- One side of the fin under a survey drone's tail. The fin steadies it in flight and is its rear foot on the ground.
- Datum: x down from the fin's root, y aft along the fuselage.
- Leading edge: y 633 at the root, 737 at the floor, straight between. Trailing edge: y 771. The floor is at x 218.
- Section: symmetric, about 5% of the chord to each side, with a trailing edge 1.4 thick over both sides.
- Neighbours: the opposite skin, bonded along the chord plane; a root piece whose spigot reaches 14 mm into the fin; and a glass tape 0.4 thick, bonded inside the leading edge from x 15 to 193, which laps 7 mm onto each half behind the seam.
- A 2 g landing puts about 23 N up through the foot.
- Grass, gravel, rain.
- 300 a year.

A hollow fin made in two halves needs no core, and each half lifts off its forming tool without an undercut. It is ABS sheet, finished to a wall of 1.1 mm.

The landing load is small for the shell. At the foot, where the chord is only 34 mm, both skins together have roughly 75 mm² of section, so 23 N gives 0.3 MPa. Knocks matter more than strength.

The skin runs the full 218 mm from root to floor and is open at both ends. The root's opening takes the spigot. Its edge is trimmed 0.08 mm short of the chord plane, which leaves a glue line between the halves. At the trailing edge each half is 0.62 mm thick, so with the glue line the pair ends in a blunt 1.4 mm edge that survives handling.

The model, in CadQuery:

```python
"""Right fin skin."""

import math
import cadquery as cq

SEAM = 0.08  # each formed half stands this far off its parting plane
FIN_HEIGHT = 218
FIN_NOSE = (633, 737)
FIN_TAIL = 771
SKIN_WALL, EDGE_T = 1.1, 0.7  # EDGE_T: half of the trailing edge
TAIL_FOIL = (0.14, 0.125, 0.14)


def foil_z(y, chord, weights, wall=0.0):
    """Height of an aerofoil's side over its chord line, y behind the nose, a wall's thickness under the skin."""
    def skin(v):
        t = min(max(v / chord, 0), 1)
        return chord * math.sqrt(t) * (1 - t) * (weights[0] * (1 - t) ** 2 + 2 * weights[1] * t * (1 - t) + weights[2] * t * t) + EDGE_T * t

    return min(skin(y - wall * math.cos(k * math.pi / 60)) - wall * math.sin(k * math.pi / 60) for k in range(61)) if wall else skin(y)


def foil_side(nose, tail, side, foil, wall=0.0):
    """Points along one side of an aerofoil, from its nose to its tail."""
    ys = [wall + (tail - nose - wall) * k**2 / 14**2 for k in range(15)]
    return [(nose + y, side * foil_z(y, tail - nose, foil, wall) if k > 0 else 0.0) for k, y in enumerate(ys)]


def half_foil_wire(x, nose, tail, side, foil, wall):
    """One side of an aerofoil, closed a little past the chord plane."""
    points, past = foil_side(nose, tail, side, foil, wall), -side * (3 + wall)
    return (
        cq.Workplane("YZ", origin=(x, 0, 0))
        .spline(points, parameters=list(range(len(points))))
        .lineTo(tail + 0.2 - wall, past)
        .lineTo(nose - 0.2 + wall, past)
        .close()
        .val()
    )


def fin_nose(x):
    return FIN_NOSE[0] + (FIN_NOSE[1] - FIN_NOSE[0]) * x / FIN_HEIGHT


def fin_half(side, wall=0.0):
    """The ventral fin on one side of its chord plane; x runs down to the floor."""
    wires = [
        half_foil_wire(x, fin_nose(x) + 0.1 * wall, FIN_TAIL, side, TAIL_FOIL, wall)
        for x in (-4 - wall, FIN_HEIGHT + 4 + wall)
    ]
    return cq.Workplane(obj=cq.Solid.makeLoft(wires, True))


side = -1

# What lies on one side of the parting plane
beyond = cq.Workplane("XY", origin=(0, 600, -150)).box(FIN_HEIGHT, 200, 150 - SEAM, centered=False)

result = fin_half(side).intersect(beyond).cut(fin_half(side, SKIN_WALL))
```
